- Carries the idler pulley at the end of a belt slide, and is shifted to tension the belt.
- Datum: the middle of the pulley.
- The pulley has its own ball bearings on a hub 19.8 mm long, bore 8 mm. The hub stays still.
- The housing round it is 40 mm wide. Its two walls are 10 mm thick, each with a slot 8.1 mm wide that lets the axle move 6 mm along the belt.
- Two M4 screws come through the housing's end, 15 mm to either side of the middle, with their heads outside. They have to pull the axle toward them.
- A flat plate may lie against the housing's side, so nothing may stand out there.
- Belt pull on the axle: take 200 N, for two runs of 100 N.
- Made 120 times a year.

The tensioning screws can only pull, so the axle itself is their nut. It has an M4 thread straight across it, 15 mm to either side of the middle, where the screws pass through the housing's walls. Each thread is 8 mm long. Turning the two screws evenly keeps the pulley square to the belt. They also stop the axle from rotating or sliding out, so it needs no rings or flats.

It is a plain pin of 7.98 mm, a slip fit in the 8 mm hub. At 39.6 mm long it stays 0.2 mm inside the housing on each side, clear of any plate there. Small chamfers help it through slot and hub.

Each screw takes 100 N, and the hub spreads the belt's pull, so the middle sees about 100 x 10 / 50 = 20 MPa.

I turn it from 303 stainless, which cuts and taps well. It needs no coating, which would upset the fit. The cross holes are drilled and tapped in a jig.

The part in build123d (millimetres):

```python
"""Idler axle."""

import math
from build123d import *

SLIP = 0.02
LEAD_IN = 0.4  # at the mouths of seats and the ends of shafts
BOTH = (-1, 1)
LOW = (Align.CENTER, Align.CENTER, Align.MIN)
CUT = Mode.SUBTRACT


def span(size, middle=0):
    return middle - size / 2, middle + size / 2


SLIDE_WIDE = 40
DRIVE_SHAFT = 8
TAKE_UP_Y = 15


def rounds(d, z0, z1, points=((0, 0),), plane=Plane.XY, mode=Mode.ADD):
    """Cylinders from z0 to z1 over a plane."""
    with Locations(*[Location(plane) * Pos(u, v, min(z0, z1)) for u, v in points]):
        Cylinder(d / 2, abs(z1 - z0), align=LOW, mode=mode)


def bores(d, z0, z1, points=((0, 0),), plane=Plane.XY):
    rounds(d, z0, z1, points, plane, CUT)


def outline(points, plane=Plane.XY):
    """A sketch through corners (u, v) or (u, v, radius)."""
    corners = [tuple(p[:2]) for p in points]
    turning = sum(a[0] * b[1] - a[1] * b[0] for a, b in zip(corners, corners[1:] + corners[:1]))
    with BuildSketch(plane) as sketch:
        Polygon(*(corners if turning > 0 else corners[::-1]), align=None)
        for radius in sorted({p[2] for p in points if len(p) > 2}):
            round_ones = [p[:2] for p in points if len(p) > 2 and p[2] == radius]
            fillet([v for v in sketch.vertices() if any(math.dist((v.X, v.Y), p) < 1e-5 for p in round_ones)], radius)
    return sketch.sketch


def turned(*points):
    """A round piece about z from its half section: corners (diameter, z) or (diameter, z, radius)."""
    with BuildPart() as piece:
        revolve(outline([(d / 2, *more) for d, *more in points], Plane.XZ), Axis.Z)
    return piece.part


def plain_shaft(d, z0, z1):
    """The half section of a plain shaft with a lead-in at each end."""
    return [(0, z0), (d - 2 * LEAD_IN, z0), (d, z0 + LEAD_IN), (d, z1 - LEAD_IN), (d - 2 * LEAD_IN, z1), (0, z1)]


with BuildPart() as axle:
    add(turned(*plain_shaft(DRIVE_SHAFT - SLIP, *span(SLIDE_WIDE - 0.4))))
    bores(4, -DRIVE_SHAFT, DRIVE_SHAFT, [(0, s * TAKE_UP_Y) for s in BOTH], Plane.YZ)

result = axle.part
```
